- Joins a drone's thin canopy to the body below it, from inside, so that the canopy's skin isn't pierced. It must come off for service.
- Datum: the outer edge of the body's rim, at the middle of one flat wall; x outward, z up along the wall.
- Body wall: 3 mm thick, inner face at x = -3, flat for 83 mm. Two M3 x 6 screws come through it from outside at y = ±27, z = -6.
- A gasket, 1.4 mm when squeezed, lies on the rim.
- Canopy skirt: inner face at x = -2.54 where it meets the gasket, leaning inward by 5.5° from there.
- Loads: propeller wash and handling. Outdoors, in rain.
- Four per drone, 1,200 a year.

One section does both jobs, so I make the strip as an extruded 6061 profile, saw it to 66 mm and tap two holes. At 1,200 a year that is only 79 m of profile.

The lower leg lies flat against the inside of the body wall and reaches 11 mm below the rim, which locates the canopy as it goes down. It is 3 mm thick: an M3 x 6 screw has 3 mm left after the wall, and the thread uses all of it. The upper leg rises to 6 mm above the rim. Its face leans by the same 5.5° as the skirt and stands 0.08 mm off it, which leaves an even film for glue. The skin stays whole, and only the screws are undone for service. At 66 mm the strip stays clear of the rounded corners at both ends of the flat wall.

The part in CadQuery (millimetres):

```python
"""Canopy strip."""

from math import radians, tan
import cadquery as cq

BOTH = (1, -1)


def slope(angle):
    return tan(radians(angle))


HUB_TOP = 28
HUB_WALL = 3
HUB_DRAFT = 1.5
CANOPY_SCREW_Z, CANOPY_SCREW_PITCH = 22, 54
GASKET_T = 1.4
CANOPY_WALL, CANOPY_INSET, CANOPY_DRAFT = 2, 0.5, 4
STRIP_L, STRIP_T = 66, 3

STRIP_GLUE = [(-(CANOPY_INSET + CANOPY_WALL + 0.12) - (z - GASKET_T) * slope(CANOPY_DRAFT + HUB_DRAFT), z) for z in (GASKET_T + 0.4, 6)]
STRIP_SECTION = [(-HUB_WALL, -11), (-HUB_WALL, GASKET_T + 0.1), *STRIP_GLUE, (-HUB_WALL - STRIP_T, 6), (-HUB_WALL - STRIP_T, -11)]
STRIP_HOLES = [(s * CANOPY_SCREW_PITCH / 2, CANOPY_SCREW_Z - HUB_TOP) for s in BOTH]

strip = cq.Workplane("XZ").polyline(STRIP_SECTION).close().extrude(STRIP_L / 2, both=True)
holes = (
    cq.Workplane("YZ", origin=(-HUB_WALL, 0, 0))
    .pushPoints(STRIP_HOLES)
    .circle(3 / 2)
    .extrude(-STRIP_T)
)

result = strip.cut(holes)
```
